A 7 kg battery, 260 mm long (x), 170 wide and 130 high, rests on two of these in a robot's base and must slide out by hand toward -x for exchange. The deck under it is 8 mm aluminium; measured from the battery's centre it has windows at |x| from 10 to 114 and |y| below 65, M8 screw heads 13 mm across and 8 high at (±145, ±84) and (±161, ±93), and M6 heads 10 mm across at (±246, ±60). It works dry and indoors, and ten are needed a year.

The battery has to clear 8 mm screw heads and slide without grease, so I choose acetal, 10 mm high, which leaves 2 mm over the heads. It is flat bar, sawn to length, with its holes drilled and countersunk in a jig.

The bar is 15 mm wide. Centred on y = 68.5 it ends at 76, which is 1.5 mm short of the nearest M8 head. It runs from x = -235 to 130: flush with the battery at one end, and 105 mm beyond it where the battery comes out, stopping 6 mm before the M6 head.

Three countersunk M4 screws hold it, at x = -220, 0 and 122. The last two miss the deck's windows, one between them and one past the end. Their heads lie 0.5 mm below the surface, so the battery's case can't catch on them.

CAD program (build123d, mm):

```python
"""Battery rail. x = 0 is the battery's centre, y = 0 the rail's own middle, and z = 0 the deck's upper face."""

from collections import namedtuple
from functools import cache
from build123d import *

SKID = (15, 10)
SKID_X = (-235, 130)
SKID_SCREWS = (-220, 0, 122)
PITCH = {2: 0.4, 3: 0.5, 4: 0.7, 5: 0.8, 6: 1, 8: 1.25, 12: 1.75}
CLEARANCE = {2: 2.4, 3: 3.4, 4: 4.5, 5: 5.5, 6: 6.6, 8: 9}
SUNK_HEAD = 8.96
SUNK_BELOW = 0.5
DOWN = (0, 0, -1)
Bore = namedtuple("Bore", "at along d depth tap blind ream sink head seat", defaults=(False, False, False, 0, 0, 0))


def sunk(places, depth):
    """Countersunk holes for M4, with the head just under the surface."""
    return [Bore(p, n, CLEARANCE[4], depth, sink=SUNK_HEAD + 2 * SUNK_BELOW, seat=SUNK_BELOW) for p, n in places]


def drill(**groups):
    """Cuts the named groups of holes into the piece in hand. A blind thread ends in its core hole."""
    tools = []
    for h in (h for group in groups.values() for h in group):
        r, above = h.d / 2, 1
        side = [(r, -above)]
        if h.sink:
            side = [(h.sink / 2 + above, -above), (r, h.sink / 2 - r)]
        if h.head:
            side = [(h.head / 2, -above), (h.head / 2, h.seat), (r, h.seat)]
        if h.blind:
            core, deep = (h.d - PITCH[h.d]) / 2, h.depth + 2 * PITCH[h.d]
            side += [(r, h.depth), (core, h.depth), (core, deep), (0, deep + 0.36 * core)]
        else:
            side += [(r, h.depth + 0.6), (0, h.depth + 0.6)]
        half = Face(Wire.make_polygon([(x, 0, z) for x, z in [(0, -above), *side]]))
        tools.append(Plane(h.at, z_dir=h.along).location * Solid.revolve(half, 360, Axis.Z))
    add(tools, mode=Mode.SUBTRACT)
    return groups


def finished(builder, holes=None, profile=None):
    """The piece, with its table of holes and its turned profile."""
    piece = builder.part
    piece.holes, piece.profile = holes or {}, profile
    return piece


@cache
def make_battery_rail():
    (width, height), (start, end) = SKID, SKID_X
    with BuildPart() as rail:
        with BuildSketch(Plane.YZ.offset(start)):
            Rectangle(width, height, align=(Align.CENTER, Align.MIN))
        extrude(amount=end - start)
        holes = drill(deck=sunk([(Vector(x, 0, height), Vector(DOWN)) for x in SKID_SCREWS], height))
    return finished(rail, holes)


result = make_battery_rail()
```
